Two small belt pulleys run at the side of a robot's forearm, and this part covers them against fingers, dust and splashes, 800 times a year. Taking distances along the forearm from the elbow axis and sideways from its mid-plane, it sits on a flat face 44 mm out that starts at a step at 153 mm, where the forearm is 88 mm high and 96 mm wide with 13 mm edges, and ends in a 40 mm radius about the wrist axis at 360 mm. The pulleys, 32 and 28 mm across, reach 53 mm out at 219 mm and 52.5 mm out at 360 mm; a foam strip squeezed to 1 mm lies on the face, and M3 threads stand in pairs at 163, 231, 296 and 360 mm, 28, 36, 35.5 and 33 mm above and below the centre line.

To look like one piece with the forearm, the cover takes up its section at the step, leaving a 0.5 mm gap, and swells to 57.5 mm out to clear the pulleys. A 2.2 mm wall then leaves about 1.3 mm at the rear edge of the larger pulley, where the room is tightest.

It is moulded in ABS: the swelling shape, the round end and eight screw seats come out of one tool. Each screw sits in a conical pocket, 3.5 mm above the forearm's face, so its head is sunk, or at 163 mm about level with the cover's face, and the pocket leaves the mould freely. The seat itself is 2.5 mm thick. Its hole takes a pressed-in steel sleeve, which carries the clamp to the metal and sets the 1 mm gap for the foam. A shallow oblong dimple marks the outside near the wrist.

CAD program (build123d, mm):

```python
"""Forearm near cover."""

import functools
import math
from typing import NamedTuple
from build123d import *

FOREARM_LENGTH = 360
DRAFT = 1.3  # degrees by which the forearm's sides lean; the cover follows them
LEAN = math.tan(math.radians(DRAFT))
GASKET_GAP = 1
COVER_SLEEVE = {3: (3.2, 4.5), 4: (4.3, 6)}
STOCK = 2  # milling allowance on the forearm
GRIP = 0.04  # interference of the cover's steel sleeves
THREAD_PITCH = {3: 0.5, 4: 0.7, 5: 0.8, 6: 1, 8: 1.25, 10: 1.5}
HEAD = {3: 5.5, 4: 7, 5: 8.5, 6: 10, 8: 13, 10: 16}
ROOT_X, COVER_X = 71, 153
FOREARM = [(ROOT_X, 43.5, 43.5), (112, 43.5, 44.5), (COVER_X, 44, 48), (195, 44, 56), (236, 44, 57.5), (277, 44, 57.5), (319, 42.5, 57), (FOREARM_LENGTH, 40, 56.5)]  # x, half height, half width
FOREARM_EDGE, FOREARM_SEAM, FOREARM_COVER_WALL, FOREARM_COVER_SEAT = 13, 44, 2.2, 3.5
FORK_HALF = 39
FOREARM_COVER_SCREWS = [(x, side * z) for x, z in ((163, 28), (231, 36), (296, 35.5), (FOREARM_LENGTH, 33)) for side in (-1, 1)]
FOREARM_DIMPLE = (315, -5, 18, 7, 0.8)  # x, z, length, width, depth
DOWN = (Align.CENTER, Align.CENTER, Align.MAX)
TO_PLUS_Y = Rot(-90, 0, 0)
TO_MINUS_Y = Rot(90, 0, 0)


def side_plane(y):
    """A sketch plane across a link, on which x and z are drawn."""
    return Plane((0, y, 0), x_dir=(1, 0, 0), z_dir=(0, -1, 0))


def end_plane(x):
    """A sketch plane square to a link, on which z and -y are drawn."""
    return Plane((x, 0, 0), x_dir=(0, 0, 1), z_dir=(1, 0, 0))


def arcs(circles, inset=0.0, least=2.0):
    """Start, middle and end of an outline's arc on each of its circles; a corner keeps the least radius."""
    normals = [math.atan2(b[1] - a[1], b[0] - a[0]) - math.acos((a[2] - b[2]) / math.dist(a[:2], b[:2])) for a, b in zip(circles, [*circles[1:], circles[0]])]
    found = []
    for (x, y, r), start, end in zip(circles, [normals[-1], *normals], normals):
        sweep = (end - start) % math.tau if r >= 0 else -((start - end) % math.tau)
        radius = r - inset
        if r >= 0 and inset > 0 and radius < least:
            shift, radius = (least - radius) / math.cos(sweep / 2), least
            x, y = x - shift * math.cos(start + sweep / 2), y - shift * math.sin(start + sweep / 2)
        found.append([(x + radius * math.cos(start + f * sweep), y + radius * math.sin(start + f * sweep)) for f in (0, 0.5, 1)])
    return found


def outline(circles, plane=Plane.XY, inset=0.0, least=2.0):
    corners = [[plane.from_local_coords(p) for p in arc] for arc in arcs(circles, inset, least)]
    edges = []
    for arc, following in zip(corners, [*corners[1:], corners[0]]):
        if (arc[0] - arc[2]).length > 1e-6:
            edges.append(Edge.make_three_point_arc(*arc))
        edges.append(Edge.make_line(arc[2], following[0]))
    return Face(Wire(edges))


def oblong(x0, x1, y0, y1, r):
    return [(x1 - r, y0 + r, r), (x1 - r, y1 - r, r), (x0 + r, y1 - r, r), (x0 + r, y0 + r, r)]


def section(low, high, half, r, parting=0.0):
    """A link's section: widest at the parting, drafted to both sides, with round corners."""
    top, bottom = half - r - LEAN * (high - r - parting), half - r - LEAN * (parting - low - r)
    return [(parting, -half, 0), (high - r, -top, r), (high - r, top, r), (parting, half, 0), (low + r, bottom, r), (low + r, -bottom, r)]


def flowing(rows, parts=3):
    """More rows between the given ones, on curves that never overshoot them."""
    rates = [[(v - u) / (b[0] - a[0]) for u, v in zip(a, b)] for a, b in zip(rows, rows[1:])]
    slopes = [rates[0], *([2 * p * q / (p + q) if p * q > 0 else 0 for p, q in zip(a, b)] for a, b in zip(rates, rates[1:])), rates[-1]]
    found = [rows[0]]
    for a, b, start, end in zip(rows, rows[1:], slopes, slopes[1:]):
        step = b[0] - a[0]
        found += [[u + t * t * (3 - 2 * t) * (v - u) + t * (1 - t) * step * ((1 - t) * p - t * q) for u, v, p, q in zip(a, b, start, end)] for t in (k / parts for k in range(1, parts + 1))]
    return found


def prism(circles, y0, y1, inset=0.0):
    """An outline in x and z, from y0 to y1."""
    return Solid.extrude(outline(circles, side_plane(y0), inset), (0, y1 - y0, 0))


def on_side(y, points):
    return [Pos(x, y, z) * (TO_PLUS_Y if y > 0 else TO_MINUS_Y) for x, z in points]


def drill(places, d, depth, above=0.0):
    with Locations(*(place * Pos(0, 0, above) for place in places)):
        Cylinder(d / 2, depth + above, align=DOWN, mode=Mode.SUBTRACT)


class Screws(NamedTuple):
    """Screws of one joint face. places: under each head, z away from the work; grip: from there to the thread; wall: tapped right through."""
    places: list
    size: int
    length: float
    grip: float
    standard: str = "ISO4762"
    wall: float = 0.0

    @property
    def mouths(self):
        return [place * Pos(0, 0, -self.grip) for place in self.places]

    @property
    def depth(self):
        return max(self.length - self.grip, self.wall + 0.2) + 2 * THREAD_PITCH[self.size]


def sleeve_hole_for(screws):
    drill(screws.places, COVER_SLEEVE[screws.size][1] - GRIP, screws.grip)


def cover_screws(y, seat, points, size, length, *more):
    return Screws(on_side(y + math.copysign(seat, y), points), size, length, seat, *more)


FOREARM_SCREWS = [cover_screws(side * FOREARM_SEAM, FOREARM_COVER_SEAT, FOREARM_COVER_SCREWS, 3, 8, "ISO7380", FOREARM_SEAM - FORK_HALF + STOCK) for side in (-1, 1)]


@functools.cache
def forearm_body(wall=0.0, stock=0.0):
    """The forearm with its covers, or the same a wall further in."""
    faces = [outline(section(wall - high, high - wall, half - wall, FOREARM_EDGE - wall), end_plane(x - stock * (x == ROOT_X))) for x, high, half in flowing(FOREARM)]
    with BuildPart() as body:
        loft(faces)
        revolve(faces[-1].split(Plane.XY, Keep.TOP), Axis((FOREARM_LENGTH, 0, 0), (0, 1, 0)), 180)
    return body.part


def beside_forearm(y, x=COVER_X):
    """All that lies outside the seam on the side of y."""
    return prism(oblong(x, FOREARM_LENGTH + 60, -60, 60, 1), y, math.copysign(70, y))


@functools.cache
def forearm_cover_sides():
    screws, wall = FOREARM_SCREWS[0], FOREARM_COVER_WALL
    x, z, length, width, depth = FOREARM_DIMPLE
    seam, r = -FOREARM_SEAM - GASKET_GAP, HEAD[screws.size] / 2 + 0.5
    with BuildPart() as outer:
        add(forearm_body())
        add(beside_forearm(seam, COVER_X + 0.5), mode=Mode.INTERSECT)
        add([Solid.make_cone(r, r + 0.5, 12).moved(place) for place in screws.places], mode=Mode.SUBTRACT)
        add(prism([(x - (length - width) / 2, z, width / 2), (x + (length - width) / 2, z, width / 2)], depth - FOREARM[-2][2], -70), mode=Mode.SUBTRACT)
        sleeve_hole_for(screws)
    with BuildPart() as inner:
        add(forearm_body(wall))
        add(beside_forearm(seam, COVER_X + 0.5 + wall), mode=Mode.INTERSECT)
        add([Solid.make_cone(r + 1.6, r + 2.2, 15).moved(place) for place in screws.mouths], mode=Mode.SUBTRACT)
    return outer.part, inner.part


sides = forearm_cover_sides()
far = False

with BuildPart() as cover:
    add(sides[0])
    add(sides[1], mode=Mode.SUBTRACT)
    if far:
        mirror(about=Plane.XZ, mode=Mode.REPLACE)

result = cover.part
```
